The turning end of a small robot joint carries the link and is driven by three planet gears. Datum: the face over the planets, and the axis; +x is 0°; sizes in mm.

- Two bearings, bore 30, width 4, starting at 0 and 4.5; inner rings 31.8 outside.
- Link at 13.8: six M3 screws on a 22.4 circle from 0°; spigot 7 across, under 6 long.
- Planets below, 13.4 across, on 2 × 12 pins at radius 10.5 (0°, 120°, 240°).
- A plate at −6.8 holds the pins' far ends, which enter it by 1; its M2 screws are at radius 11.75 (60°, 180°, 300°).
- Fixed gear round the planets: bore 32.7.
- Magnet 4 × 6 at radius 10.7, 90°, top at 12.3.
- A 2 mm pin on the axis, turning with the motor, reaches up to 1.
- Peak torque 0.6 N·m; tilt 0.35 N·m.
- 100 a year.

Planet pins, bearings and link must agree, so this is one piece of 6061. Both journals, the face and the link's bore are turned in one holding; the two ends are then milled.

The journals are 30.01 mm for a light press. A collar 0.5 mm thick sets the bearings apart; at 31.6 mm it stays within their inner rings.

At the peak each pin takes 0.6 / 3 / 0.0105 = 19 N, so it is held at both ends. Three pillars, 5.5 mm thick and 6.8 mm long, carry the far plate and clear the planets by 1.7 mm. The pin seats narrow from 2.03 to 1.5 mm, which traps the pins.

At 0°, 120° and 240° a link screw and a pin share nearly the same radius. The M3 thread is 4.5 mm deep, and its drill stops 1.8 mm short of the pin's. The magnet goes in from below, under 1.5 mm of metal, so the outer face stays closed.

The part in build123d (millimetres):

```python
"""Output flange. Flange, bearing journals and planet carrier in one; z = 0 is the face over the planets."""

import math
from build123d import *

BASE_H, PLATE_T, WAIST_H, GEARBOX_H, CAP_H = 15, 2, 18, 16, 10.5
LEAD_IN = 0.3
FLANGE_D, FLANGE_H, FLANGE_PROUD = 27.4, 3.2, 1
FLANGE_CIRCLE, FLANGE_HOLES, FLANGE_BORE = 22.4, 6, 7
FLANGE_THREAD, FLANGE_THREAD_L, FLANGE_DRILL, FLANGE_DRILL_L = 3, 4.5, 2.5, 6
FLANGE_BORE_L = 6
EDGE = 0.2  # edge break on machined pieces
THREAD_MOUTH = 0.1
BEARING_BORE = 30
BEARING_W = 4
JOURNAL_D = BEARING_BORE + 0.01
COLLAR_D, COLLAR_T = 31.6, 0.5
MODULE = 0.5
SUN_TEETH, PLANET_TEETH, PLANETS = 17, 25, 3
ORBIT = MODULE * (SUN_TEETH + PLANET_TEETH) / 2
FACE_1, FACE_2 = 3, 6
PIN_HOLE = 2.03
PIN_2_L = 12
WASHER_T = 0.3
END_FLOAT = 0.2
HUB_T = 2
CARRIER_T = 1.7
PILLAR_D, PILLAR_CIRCLE = 5.5, 23.5
CLOSING_T = 1.5
STAGE_GAP = 0.6
PILLAR_2_H = FACE_2 + 2 * WASHER_T + END_FLOAT
SUN_1_FACE = FACE_1 + 0.8
PILLAR_THREAD_L, PILLAR_DRILL_L = 5.5, 7
PIN_DRILL, PIN_SEAT_L, PIN_END_PLAY = 1.5, 1.1, 0.1  # the seats are stepped, so that each pin is trapped at both ends
PIN_2_SEAT_L = PIN_2_L + PIN_END_PLAY - PILLAR_2_H - PIN_SEAT_L
PIN_2_DRILL_L = PIN_2_SEAT_L + 0.6
CENTRE_CLEAR_D, CENTRE_CLEAR_L = 2.5, 1.5  # runs clear of the 2 mm pin on the axis, which turns with the motor
M2 = 2
M2_DRILL = 1.6
MOTOR_H = 15
INDEX_HOLE = 4.1
INDEX_COVER = 1.5
INDEX_SPOT = (0, 10.7)
Z_WAIST = BASE_H + PLATE_T
Z_CAP = Z_WAIST + WAIST_H + GEARBOX_H
Z_TOP = Z_CAP + CAP_H
Z_FACE = Z_TOP + FLANGE_PROUD
Z_ROTOR = Z_WAIST + MOTOR_H
Z_SUN_1 = Z_ROTOR + HUB_T
Z_CARRIER = Z_SUN_1 + SUN_1_FACE + WASHER_T
Z_CLOSING_2 = Z_CARRIER + CARRIER_T + STAGE_GAP
Z_OUTPUT = Z_CLOSING_2 + CLOSING_T + PILLAR_2_H
OUTPUT_H = Z_FACE - Z_OUTPUT
UP = (Align.CENTER, Align.CENTER, Align.MIN)
DOWN = (Align.CENTER, Align.CENTER, Align.MAX)


def polar(radius, angle):
    return (radius * math.cos(math.radians(angle)), radius * math.sin(math.radians(angle)))


def at_level(spots, z):
    return [(x, y, z) for x, y in spots]


PLANET_ANGLES = [k * 360 / PLANETS for k in range(PLANETS)]
PIN_SPOTS = [polar(ORBIT, a) for a in PLANET_ANGLES]
PILLAR_SPOTS = [polar(PILLAR_CIRCLE / 2, a + 180 / PLANETS) for a in PLANET_ANGLES]
FLANGE_SPOTS = [polar(FLANGE_CIRCLE / 2, k * 360 / FLANGE_HOLES) for k in range(FLANGE_HOLES)]


def rims(part, diameter, *levels):
    """The edges of that diameter about the axis, at those heights."""
    return [e for e in part.edges().filter_by(GeomType.CIRCLE)
            if abs(2 * e.radius - diameter) < 1e-4 and math.hypot(e.arc_center.X, e.arc_center.Y) < 1e-4
            and any(abs(e.arc_center.Z - z) < 1e-4 for z in levels)]


def drill_point(diameter):
    return diameter / 2 / math.tan(math.radians(59))


def blind_hole(mouth, *steps):
    """A hole down from z = 0: a chamfer, steps of (diameter, depth), and the drill's point."""
    outline, top = [(0, 0), (steps[0][0] / 2 + mouth, 0)], mouth
    for diameter, depth in steps:
        outline += [(diameter / 2, -top), (diameter / 2, -depth)]
        top = depth
    outline.append((0, -top - drill_point(steps[-1][0])))
    return Solid.revolve(Plane.XZ * Face(Wire.make_polygon(outline)), 360, Axis.Z)


def from_below(spots, z=0):
    """Places for holes that enter a face which looks down."""
    return [Location((x, y, z), (180, 0, 0)) for x, y in spots]


shoulder = OUTPUT_H - FLANGE_H
with BuildPart() as flange:
    Cylinder(JOURNAL_D / 2, shoulder, align=UP)
    Cylinder(FLANGE_D / 2, OUTPUT_H, align=UP)
    with Locations((0, 0, BEARING_W)):
        Cylinder(COLLAR_D / 2, COLLAR_T, align=UP)
    with Locations((0, 0, OUTPUT_H)):
        Cylinder(FLANGE_BORE / 2, FLANGE_BORE_L, align=DOWN, mode=Mode.SUBTRACT)
    chamfer(rims(flange.part, FLANGE_D, OUTPUT_H) + rims(flange.part, FLANGE_BORE, OUTPUT_H), EDGE)
    chamfer(rims(flange.part, JOURNAL_D, 0, shoulder), LEAD_IN)
    with Locations(*PILLAR_SPOTS):
        Cylinder(PILLAR_D / 2, PILLAR_2_H, align=DOWN)
    with Locations(*at_level(FLANGE_SPOTS, OUTPUT_H)):
        add(blind_hole(THREAD_MOUTH, (FLANGE_THREAD, FLANGE_THREAD_L), (FLANGE_DRILL, FLANGE_DRILL_L)), mode=Mode.SUBTRACT)
    with Locations(*from_below(PILLAR_SPOTS, -PILLAR_2_H)):
        add(blind_hole(THREAD_MOUTH, (M2, PILLAR_THREAD_L), (M2_DRILL, PILLAR_DRILL_L)), mode=Mode.SUBTRACT)
    with Locations(*from_below(PIN_SPOTS)):
        add(blind_hole(LEAD_IN, (PIN_HOLE, PIN_2_SEAT_L), (PIN_DRILL, PIN_2_DRILL_L)), mode=Mode.SUBTRACT)
    with Locations(*from_below([(0, 0)])):
        add(blind_hole(LEAD_IN, (CENTRE_CLEAR_D, CENTRE_CLEAR_L)), mode=Mode.SUBTRACT)
    with Locations(*from_below([INDEX_SPOT])):
        CounterSinkHole(INDEX_HOLE / 2, INDEX_HOLE / 2 + LEAD_IN, OUTPUT_H - INDEX_COVER, 90)

result = flange.part
```
